- Couples the output gear of a servo to its angle sensor. Any play here becomes an error in the steering.
- Above: a pocket in the brass gear, 5 x 3.4 mm with 0.8 mm corners, 2.3 mm deep.
- Below: the sensor's shaft, 3 mm across with two flats 1.5 mm apart, which enters this part by 2.0 mm on the same axis.
- Motion: 180 degrees, to and fro. The load is only the sensor's friction.
- The gear is lowered onto the shaft by hand and can't be seen from below at that moment.
- 50,000 a year, in a greased gear room.

The flats are only 2.6 mm wide, so a mere 0.04 mm of play would let the shaft turn by nearly a degree. Both fits must therefore grip, and the key must give a little. Acetal springs well and slides on easily, and a part this small is moulded.

The outline is 0.04 mm larger than the pocket, so the ends are tight in the gear. The slot is 1.46 mm wide on flats of 1.5. To let it open, I waist the two long sides over 3 mm, which leaves 0.1 mm between them and the pocket. The walls beside the slot are then 0.87 mm thick and bend outward as the shaft enters.

The slot is 3.2 mm long, so the shaft's round sides don't touch its ends. A 0.2 mm chamfer at the mouth finds the shaft, and one of 0.3 on top leads the key into the gear.

The model, in CadQuery:

```python
"""Drive key. Its ends are tight in the output gear; its waisted sides spring onto the potentiometer's flats"""

import cadquery as cq

CRUSH = 0.04
KEY_L, KEY_W, KEY_T, KEY_R, KEY_WAIST, KEY_SLOT_L = 5, 3.4, 2.3, 0.8, 0.1, 3.2  # drives the potentiometer
POT_SHAFT = 3
POT_FLATS, POT_GRIP = 1.5, 0.04  # the key's slot is narrower than the flats by the grip

waist = (
    cq.Workplane("XY")
    .pushPoints([(0, -KEY_W / 2), (0, KEY_W / 2)])
    .rect(POT_SHAFT, 2 * KEY_WAIST)
    .extrude(KEY_T)
)
slot = cq.Workplane("XY").rect(KEY_SLOT_L, POT_FLATS - POT_GRIP).extrude(KEY_T)

key = (
    cq.Workplane("XY")
    .box(KEY_L + CRUSH, KEY_W + CRUSH, KEY_T, centered=(True, True, False))
    .edges("|Z")
    .fillet(KEY_R + CRUSH / 2)
    .faces(">Z")
    .chamfer(0.3)
    .cut(waist)
    .cut(slot)
    # the slot's mouth
    .faces("<Z")
    .edges(cq.selectors.BoxSelector((-2, -1, -0.1), (2, 1, 0.1)))
    .chamfer(0.2)
)

result = key
```
